Inside a feeder's side plate a small compression spring pushes down on a rocker. It needs something to push against, and that is your part.

Take the rocker's shaft axis as datum, and depth from the plate's inner face. The spring is 8 mm outside and stands 30 mm left of the axis, 5.9 mm deep. Its foot is 2 mm above the axis, and it must be 27 mm long when fitted. It then gives 11 N. When the rocker is lifted, the foot rises 9 mm and wanders about 2 mm sideways, and the force reaches 21 N. The spring must not jump out.

The plate is 9.53 mm thick, with countersunk holes for M3 x 16 screws 6 and 38 mm left of the axis, 26 mm up. A sheet chute runs past 13 mm from the plate, and a rubber roller starts 7.5 mm right of the axis. Sixty a year.

The spring's upper end belongs 2 + 27 = 29 mm above the axis. I hold it in a blind pocket rather than on a peg, because the foot wanders and a pocket guides the coils from outside. It is 9 mm wide, which gives the 8 mm spring room to lean, and 10 mm deep, sunk from below.

The block round it is 42 x 14 mm and 12.7 mm thick, milled from aluminium. That is a stock plate thickness and keeps 0.3 mm from the chute. The pocket leaves 1.4 mm of wall toward the side plate and 2.3 mm toward the chute; 4 mm remains above it to take the 21 N.

The two M3 threads go right through, 32 mm apart, with the spring between them so that it can't twist the block. The screws reach 6.5 mm into it, more than two diameters. The corners are rounded by 2 mm.

CAD program (FreeCAD, mm):

```python
"""Spring block. Screwed inside the side plate; its front is z = 0 and lies on the plate's inner face, and depth runs toward -z.
Seen from outside the plate, x runs right and y up, and the rocker's shaft axis is at x = 434, y = 19 (LEVER_AT)."""

import FreeCAD as App
import Part
from FreeCAD import Vector
from math import cos, radians, sin


def step(start, length, angle, aside=0):
    """The place that lies length along a line from start, and aside to its left."""
    c, s = cos(radians(angle)), sin(radians(angle))
    return (start[0] + length * c - aside * s, start[1] + length * s + aside * c)


PLATE = 12.7
MID_PLATE = 9.53
FEEDER_WIDTH = 94
LEVER_AT = (434, 19)
ROCKER_GAP = 1.1
ROCKER_SPRING_X = -30
ROCKER_TAIL = 5
BLOCK_AT, BLOCK_SIZE, BLOCK_SCREWS = (412, 45), (42, 14), (-16, 16)
LEVER_SPRING = (8, 0.8, 9, 36, 27)

SOUTH = Vector(0, -1, 0)

BLOCK_HOLES = [step(BLOCK_AT, s, 0) for s in BLOCK_SCREWS]
SPRING_DIMPLE = 3
ROCKER_SCREWS_Y = (-ROCKER_GAP - MID_PLATE / 2, -FEEDER_WIDTH + ROCKER_GAP + MID_PLATE / 2)
LEVER_SPRING_AT = (LEVER_AT[0] + ROCKER_SPRING_X, LEVER_AT[1] + ROCKER_TAIL - SPRING_DIMPLE)

low = BLOCK_AT[1] - BLOCK_SIZE[1] / 2
holder = Part.makeBox(*BLOCK_SIZE, PLATE, Vector(BLOCK_AT[0] - BLOCK_SIZE[0] / 2, low, -PLATE))
holder = holder.makeFillet(2, [e for e in holder.Edges if e.BoundBox.ZLength > PLATE / 2])

holes = [Part.makeCylinder(3 / 2, PLATE + 2, Vector(x, y, -PLATE - 1)) for x, y in BLOCK_HOLES]
holes.append(Part.makeCylinder(
    (LEVER_SPRING[0] + 1) / 2,
    LEVER_SPRING_AT[1] + LEVER_SPRING[4] - low,
    Vector(LEVER_SPRING_AT[0], low, -FEEDER_WIDTH - ROCKER_SCREWS_Y[1]),
    -SOUTH,
))

result = holder.cut(holes)
Part.show(result)
```
